This cover closes the left side of a camera head and carries one bearing of its tilt shaft, sealed against water jets. From the tilt axis at the frame's side face, forward and up positive, the frame spans -83 to 49 and -50 to 37. Its outline, which the cover follows, has corners at (49, -40), (49, 29), (42, 37), (-32, 37), (-79, 34.5), (-83, 29), (-83, -32), (-76, -50) and (42, -50), all rounded to 3 mm. It has M3 threads at (45, 25), (44, -38), (-20, -46.5), (-76, -41) and (-79.5, 24), and 3 mm pins standing 3 mm proud at (45.5, -6) and (-48, -46.5). The 20 mm shaft runs in a 20 × 32 × 7 bearing, whose inner side lies 7 mm inside the frame's face and is pushed outward by a 25 N spring, and in a 20 × 28 × 4 lip seal; a turning hub begins 8 mm outside that face. A knock on the camera puts 184 N on the bearing. Yearly need: 120.

The bearing must line up with another across the head, so its seat and the pin holes are milled in one piece of 6061-T6 plate. The pins place the cover; the five screws only clamp it, through 3.4 mm holes.

The plate is 6 mm thick, which leaves 2 mm to the turning hub. That is too thin for bearing and seal together, so a boss 37 mm across reaches 7 mm inward and holds the bearing in a 2.5 mm wall. The knock presses on 32 × 7 mm of seat with less than 1 MPa.

The bore narrows to 28 mm in the plate. The step stops the bearing's outer ring against the spring, and the same 28 mm bore takes the lip seal from outside.

The pin holes are blind, 3.5 mm deep at full size, so no water passes them. The cover has no gasket: it is laid on flange sealant, which closes the joint with the frame and must also ring each screw hole. The outside edges have a 0.4 mm chamfer.

The model, in CadQuery:

```python
"""Head cover left. x runs forward, y outward and z up; the tilt axis meets the frame's side face at (0, 37, 692)."""

import cadquery as cq

CLEAR = {2.5: 2.9, 3: 3.4, 4: 4.5, 5: 5.5, 6: 6.6}
DOWEL_PLAY = 0.02
DRILL_POINT = 0.3  # of the diameter, at 118 degrees

TILT_Z = 692
HEAD_LOW = 642
HEAD_BEARING = (20, 32, 7)
SEAL_BORE = 28
SEAT_GRIP = 0.015
HEAD_OUTLINE = [(49, 652), (49, 721), (42, 729), (-32, 729), (-79, 726.5), (-83, 721), (-83, 660), (-76, HEAD_LOW), (42, HEAD_LOW)]
HEAD_IN = 37
HEAD_SIDE = 43
COVER_SEATS = [(45, 717), (44, 654), (-20, 645.5), (-76, 651), (-79.5, 716)]
COVER_PINS = [(45.5, 686), (-48, 645.5)]
PIN_REACH = 3


def reamed(part, places, diameter, depth):
    """Blind pin holes that run from each seat the way it faces; the drill goes on a little."""
    core = round(diameter - 0.2, 1)
    tool = (
        cq.Workplane("XY")
        .polyline([(0, 0), (diameter / 2, 0), (diameter / 2, depth), (core / 2, depth), (core / 2, depth + 0.5), (0, depth + 0.5 + DRILL_POINT * core)])
        .close()
        .revolve(360, (0, 0, 0), (0, 1, 0))
    )
    for x, z in places:
        part = part.cut(tool.translate((x, HEAD_IN, z)))
    return part


COVER_BOSS_D, COVER_EDGE = 37, 0.4

plate = HEAD_SIDE - HEAD_IN
inner = cq.Workplane("XZ", origin=(0, HEAD_IN, TILT_Z))
outer = cq.Workplane("XZ", origin=(0, HEAD_SIDE, TILT_Z))

part = (
    cq.Workplane("XZ", origin=(0, HEAD_IN, 0))
    .polyline(HEAD_OUTLINE)
    .close()
    .extrude(-plate)
    .edges("|Y")
    .fillet(3)
)
part = part.union(inner.circle(COVER_BOSS_D / 2).extrude(HEAD_BEARING[2]))
part = part.cut(outer.circle(SEAL_BORE / 2).extrude(plate))
part = part.cut(inner.circle((HEAD_BEARING[1] - SEAT_GRIP) / 2).extrude(HEAD_BEARING[2]))

bearing_mouth = part.faces("<Y").edges(cq.selectors.RadiusNthSelector(0))
part = part.faces(">Y").edges().add(bearing_mouth).chamfer(COVER_EDGE)

part = part.cut(
    cq.Workplane("XZ", origin=(0, HEAD_SIDE, 0))
    .pushPoints(COVER_SEATS)
    .circle(CLEAR[3] / 2)
    .extrude(plate)
)
part = reamed(part, COVER_PINS, 3 + DOWEL_PLAY, PIN_REACH + 0.5)

result = part
```
